A spur wheel is wanted for the forearm drive of a robot. It turns a hollow input tube, and a pinion on the motor drives it.

The pinion has 28 teeth of module 1.5, 20° pressure angle, 18 mm wide, and runs 75 mm from the tube's axis on fixed centres. The tube's seat is 50 mm in diameter with a 14 x 6 key, and ends at a shoulder. From that shoulder to the next wheel there are 24 mm, which must also hold whatever keeps the wheel on.

The pinion brings up to 8 N m and the wheel runs at up to 1,200 rpm, in grease, reversing all day. Our shop hobs gears but cannot grind their flanks. 150 a year.

Centres of 75 mm with a 28-tooth pinion call for 72 teeth: 1.5 x (28 + 72) / 2 = 75. The torque on the wheel is 8 x 72 / 28 = 20.6 N m, or 381 N at the teeth.

A face of 16 mm carries that with about 37 MPa of bending at the tooth root. It is 2 mm narrower than the pinion, so small errors along the axis do not shorten the contact. A 2 mm circlip behind it still leaves 6 mm to the next wheel.

The flanks cannot be ground, so they must come off the hob finished and stay true. The blank is tempered 42CrMo4, and only the teeth are induction-hardened, so the body keeps its shape. The bore is ground last.

Fixed centres cannot be adjusted, so the teeth are cut thinner by 0.05 of the module, 0.075 mm each, to leave backlash. The wheel is a plain disc without a hub, since the tube's shoulder squares it up.

The model, in build123d:

```python
"""J4 wheel."""

import math
from collections import namedtuple
from build123d import *

X, Y, Z = Vector(1, 0, 0), Vector(0, 1, 0), Vector(0, 0, 1)
Key = namedtuple("Key", "width height sunk")
KEY = {12: Key(4, 4, 2.5), 19: Key(6, 6, 3.5), 22: Key(6, 6, 3.5), 25: Key(8, 5, 3), 32: Key(10, 8, 5), 35: Key(10, 8, 5), 50: Key(14, 6, 4)}  # DIN 6885, by shaft
KEY_ROOM = 0.3
LEAD_IN = 0.5
SHRUNK = {12: 11.97}  # smaller bores for hubs that are shrunk on, by shaft; this wheel's bore of 50 is not among them


def facing(way, at=(0, 0, 0)):
    return Plane(origin=at, x_dir=Y if abs(way.X) > 0.5 else X, z_dir=way)


def polar(radius, angle):
    return radius * math.cos(math.radians(angle)), radius * math.sin(math.radians(angle))


def row(count, pitch):
    return [(k - (count - 1) / 2) * pitch for k in range(count)]


BACKLASH = 0.05
Gear = namedtuple("Gear", "module teeth face bore hub length recess thinned", defaults=(None, BACKLASH))
J4_WHEEL = Gear(1.5, 72, 16, 50, 0, 16)
DOWN = (Align.CENTER, Align.CENTER, Align.MAX)


def outline(plane, corners):
    """A sketch through corners (u, v) or (u, v, radius)."""
    with BuildSketch() as sketch:
        area = sum(a[0] * b[1] - a[1] * b[0] for a, b in zip(corners, [*corners[1:], corners[0]]))
        Polygon(*[c[:2] for c in corners][::1 if area > 0 else -1], align=None)
        for u, v, radius in (c for c in corners if len(c) == 3):
            fillet(sketch.vertices().sort_by_distance((u, v, 0))[0], radius)
    return plane * sketch.sketch


def spin(corners, way=Z, at=(0, 0, 0), mode=Mode.ADD):
    """Revolves corners (along, radius) or (along, radius, fillet) about the line through at."""
    plane = Plane(origin=at, x_dir=way, z_dir=way.cross(facing(way).x_dir))
    return revolve(outline(plane, corners), Axis(at, way), mode=mode)


def block(xs, ys, zs, mode=Mode.ADD):
    with Locations((min(xs), min(ys), min(zs))):
        Box(*(abs(b - a) for a, b in (xs, ys, zs)), align=Align.MIN, mode=mode)


def pilot_hole(holes):
    """Diameter and depth of the drill that goes before a tap or reamer."""
    if holes.kind == "tap":
        return round(holes.d - holes.pitch + 0.01, 1), holes.depth + 3 * holes.pitch
    return holes.d - 0.2, holes.depth + 2 * (holes.kind == "ream")


def drill(*groups):
    for holes in groups:
        with Locations(*[facing(holes.way, p) for p in holes.points]):
            Cylinder(holes.d / 2, holes.depth, align=DOWN, mode=Mode.SUBTRACT)
            if holes.kind in ("tap", "ream") and not holes.through:
                d, depth = pilot_hole(holes)
                Cylinder(d / 2, depth, align=DOWN, mode=Mode.SUBTRACT)


def stepped(steps, start=0, inside=False, edge=LEAD_IN):
    """Corners (z, r) of a turned face from (diameter, end) steps, with its outer corners chamfered."""
    corners, turn = [], 1 if inside else -1
    for k, (d, end) in enumerate(steps):
        r = d / 2
        proud = [not 0 <= n < len(steps) or turn * (steps[n][0] - d) / 2 > edge + 0.3 for n in (k - 1, k + 1)]
        corners += [(start, r + turn * edge), (start + edge, r)] if proud[0] and d else [(start, r)]
        corners += [(end - edge, r), (end, r + turn * edge)] if proud[1] and d else [(end, r)]
        start = end
    return corners


def key_top(d):
    return d / 2 - KEY[d].sunk + KEY[d].height


def keyway(d, start, end):
    block((0, key_top(d) + KEY_ROOM), row(2, KEY[d].width), (start, end), Mode.SUBTRACT)


def half_tooth(module, teeth, radius, thinned):
    """Half the angle that a 20 degree involute tooth takes up at this radius."""
    pressure = math.radians(20)
    roll = math.acos(min(module * teeth / 2 * math.cos(pressure) / radius, 1))
    return math.degrees((math.pi / 2 - thinned) / teeth + math.tan(pressure) - pressure - math.tan(roll) + roll)


def spur_sketch(gear):
    radii = [gear.module * (gear.teeth / 2 + h) for h in (-1.25, -0.8, -0.3, 0.3, 1)]
    edges = []
    for k in range(gear.teeth):
        middle, step = 360 * k / gear.teeth, 360 / gear.teeth
        rise, fall, following = ([polar(r, a + s * half_tooth(gear.module, gear.teeth, r, gear.thinned)) for r in radii] for a, s in ((middle, -1), (middle, 1), (middle + step, -1)))
        edges += [Edge.make_spline([Vector(p) for p in rise]), Edge.make_three_point_arc(rise[-1], polar(radii[-1], middle), fall[-1]),
                  Edge.make_spline([Vector(p) for p in fall[::-1]]), Edge.make_three_point_arc(fall[0], polar(radii[0], middle + step / 2), following[0])]
    return Face(Wire(edges))


def hub_bore(gear):
    return SHRUNK.get(gear.bore, gear.bore)


def gear_blank(gear):
    tip, d = gear.module * (gear.teeth + 2), hub_bore(gear)
    outside = [(0, tip / 2), (gear.face, tip / 2)] + (stepped([(gear.hub, gear.length)], gear.face)[2:] if gear.hub else [])
    if gear.hub:
        outside.insert(2, (gear.face, gear.hub / 2))
    return outside, stepped([gear.recess, (d, gear.length)] if gear.recess else [(d, gear.length)], inside=True)


def spur(gear, *holes):
    with BuildPart() as wheel:
        extrude(spur_sketch(gear), gear.length, dir=Z)
        outside, inside = gear_blank(gear)
        spin([(0, 0), *inside, (gear.length, 0)], mode=Mode.SUBTRACT)
        if gear.hub:
            beyond = outside[0][1] + 1
            spin([(gear.face, beyond), *outside[2:], (gear.length, beyond)], mode=Mode.SUBTRACT)
        if gear.bore in KEY:
            keyway(gear.bore, 0, gear.length)
        drill(*holes)
    return wheel.part


result = spur(J4_WHEEL)
```
